Each side of a slide's two pulley housings needs a carrier for one sealed 6901 bearing (12 × 24 × 6 mm), 8,000 a year, with up to 292 N radial load at 833 rpm. Measured inwards from the housing's side face, the bearing's outer ring starts at 3.5 mm, or at 5 mm where a 23.6 mm wave spring pushes on it from outside with about 60 N; the housing offers a 28 H7 bore, a recess 35.6 mm across and 2.5 mm deep, and three M4 threads, countersunk at 90° to 9.16 mm across at the side face, at radius 17.6 mm, at 90°, 200° and 340°. A 12 mm shaft may pass through, a motor adapter seats on the side face, so nothing may stand proud, and the pulley's flange turns 12.7 mm in.

A round part wanted 8,000 times a year, with screw seats let into its rim, suits die casting in A380. The faces that matter are then turned: spigot, flange and bearing seat in one chucking, so the bearing runs true to the housing's bore.

The spigot is 27.98 mm across, 0.02 mm under the bore, and leaves a 2 mm wall round the 24 mm seat. The seat is 7.5 mm deep, for a 6 mm bearing plus a spring 1.5 mm high, so one cap serves both sides. It ends 11 mm in, 1.7 mm short of the pulley's flange.

The 3.5 mm floor touches only the outer ring or the spring, because it is relieved inside 20.5 mm. A 15 mm hole clears the shaft.

The flange is 35.2 mm across, so the M4 screws stand on its rim. Their countersunk heads overlap the cap, hold it down and stay flush.

The model, in FreeCAD:

```python
"""Bearing cap. The outer face lies on z = 0. stock: what the casting has on the faces that are turned."""

import math
import FreeCAD as App
import Part
from FreeCAD import Vector

CLEARANCE = {3: 3.4, 4: 4.5}
SINK_D = {3: 6.72, 4: 8.96}  # ISO 10642
LEAD_IN = 0.5
CAP_D, CAP_HOLE = 35.2, 15
CAP_FLANGE, CAP_BORE, CAP_RELIEF = 2.5, 28, 20.5
CAP_PLAY = 0.02  # 0.01 to 0.05 between the limits
CAP_FLOOR = 3.5
CAP_DRAFT = 2
DISH_D, DISH_DEEP = 22.5, 1
MARK_D, MARK_DEEP, MARK_R = 4, 0.3, 14  # three shallow dimples
CAP_SCREW_R, CAP_SCREW_ANGLES = 17.6, (90, 200, 340)
BEARING_D = 24
BEARING_W = 6
WAVE_H = 1.5
CAP_SEAT = BEARING_W + WAVE_H
CAP_SCREWS = [(CAP_SCREW_R * math.cos(math.radians(a)), CAP_SCREW_R * math.sin(math.radians(a))) for a in CAP_SCREW_ANGLES]


def lean(length, degrees):
    return length * math.tan(math.radians(degrees))


def rims(part, diameter, *heights):
    """The round edges of one diameter at the given heights."""
    return [e for e in part.Edges if isinstance(e.Curve, Part.Circle)
            and abs(2 * e.Curve.Radius - diameter) < 1e-3 and any(abs(e.Curve.Center.z - z) < 1e-3 for z in heights)]


stock = 0

length = CAP_FLOOR + CAP_SEAT + stock
spigot, seat = (CAP_BORE - CAP_PLAY) / 2 + stock, BEARING_D / 2 - stock
draft = lean(CAP_SEAT, CAP_DRAFT) if stock else 0
relief = CAP_FLOOR - LEAD_IN
profile = [(CAP_HOLE / 2, -DISH_DEEP), (CAP_HOLE / 2 - lean(relief - DISH_DEEP, CAP_DRAFT), -relief),
           (CAP_RELIEF / 2 - LEAD_IN, -relief), (CAP_RELIEF / 2 + stock, -CAP_FLOOR - stock), (seat - draft, -CAP_FLOOR - stock),
           (seat, -length), (spigot, -length), (spigot + draft, -CAP_FLANGE - stock),
           (CAP_D / 2 + lean(stock, CAP_DRAFT), -CAP_FLANGE - stock), (CAP_D / 2 - lean(CAP_FLANGE, CAP_DRAFT), 0),
           (DISH_D / 2, 0), (DISH_D / 2 - DISH_DEEP, -DISH_DEEP)]
points = [Vector(x, 0, z) for x, z in profile]
cap = Part.Face(Part.makePolygon(points + points[:1])).revolve(Vector(0, 0, 0), Vector(0, 0, 1), 360)
if stock:
    cap = cap.makeFillet(stock, rims(cap, 2 * (spigot + draft), -CAP_FLANGE - stock) + rims(cap, 2 * (seat - draft), -CAP_FLOOR - stock))
else:
    cap = cap.makeChamfer(LEAD_IN, rims(cap, 2 * spigot, -length) + rims(cap, 2 * seat, -length))

for x, y in CAP_SCREWS:
    sink = SINK_D[4] / 2  # a 90 degree countersink is as deep as its radius
    hole = Part.makeCylinder(CLEARANCE[4] / 2, length, Vector(x, y, -length))
    cap = cap.cut(hole.fuse(Part.makeCone(0, sink, sink, Vector(x, y, -sink))))
for angle in (30, 150, 270):
    a = math.radians(angle)
    cap = cap.cut(Part.makeCone(MARK_D / 2 - MARK_DEEP / 3, MARK_D / 2, MARK_DEEP,
                                Vector(MARK_R * math.cos(a), MARK_R * math.sin(a), -MARK_DEEP)))

result = cap.removeSplitter()
Part.show(result)
```
